- A bus duct plug has a back of 1.5 mm sheet, with an opening for its stabs. This part reinforces the sheet there and carries two guides that steer the plug onto the duct.
- Datum: the middle stab's axis and the back's outer face.
- The back is flat from 118 mm on the recess side to 96 mm on the line-end side.
- Stab base, seated on this part: collars 58 x 131 mm overall pass through. Two 4.2 mm screws from inside, at (-37, -28.5) and (37, 28.5).
- Guides: fixed for good, feet 75 mm wide and 2 mm thick, starting 95 mm above and below the axis. Each may be pushed with 30 N, 112 mm behind the back.
- Earth spring: two M6 screws at ±14, 106 up, through guide, plate and back.
- A channel's edges run over the guide feet, 4.5 mm behind the back.
- Indoors; 400 a year.

A push of 30 N at 112 mm puts 3.4 N·m into the back, right beside a large opening. A flat plate welded over the area spreads it, and laser-cut DC01 needs no bend and no tool. It is powder coated with the case.

The channel sets the thickness. Plate and guide foot must fit within 4.5 mm: at 2 mm each they leave 0.5 mm, and a 2.5 mm plate would touch. Two millimetres is still 2.4 times as stiff as the 1.5 mm back, by the cube of the thickness.

The plate is 188 x 224 mm. At 112 mm above and below the axis, it gives each guide foot a 17 mm lap to weld. Toward the line end it stops 1 mm before the back's bend.

The opening is 60 x 136 mm, 1 mm clear of the collars at each side. Holes are 4.5 mm for the stab base and 6.6 mm for the earth spring, the latter with 2.7 mm of metal to the upper edge.

The part in CadQuery (millimetres):

```python
"""Stab plate. The middle stab's axis is at x = 971, z = 0, with x toward the line end and z up.
The back's outer face is y = 0, and the plate lies on it toward -y."""

import cadquery as cq

PLATE_T = 2
STAB_PLATE_X, STAB_PLATE_HALF = (878, 1066), 112
BOND_Z = 106
BOND_SCREW_X = (-14, 14)
STAB_X = 971
STAB_PITCH = 57
STAB_OPENING, STAB_EARS = (60, 136), [(-37, -STAB_PITCH / 2), (37, STAB_PITCH / 2)]

result = (
    cq.Workplane("XZ")
    .moveTo(sum(STAB_PLATE_X) / 2, 0)
    .rect(STAB_PLATE_X[1] - STAB_PLATE_X[0], 2 * STAB_PLATE_HALF)
    .moveTo(STAB_X, 0)
    .rect(*STAB_OPENING)
    .pushPoints([(STAB_X + x, z) for x, z in STAB_EARS])
    .circle(4.5 / 2)
    .pushPoints([(STAB_X + x, BOND_Z) for x in BOND_SCREW_X])
    .circle(6.6 / 2)
    .extrude(PLATE_T)
)
```
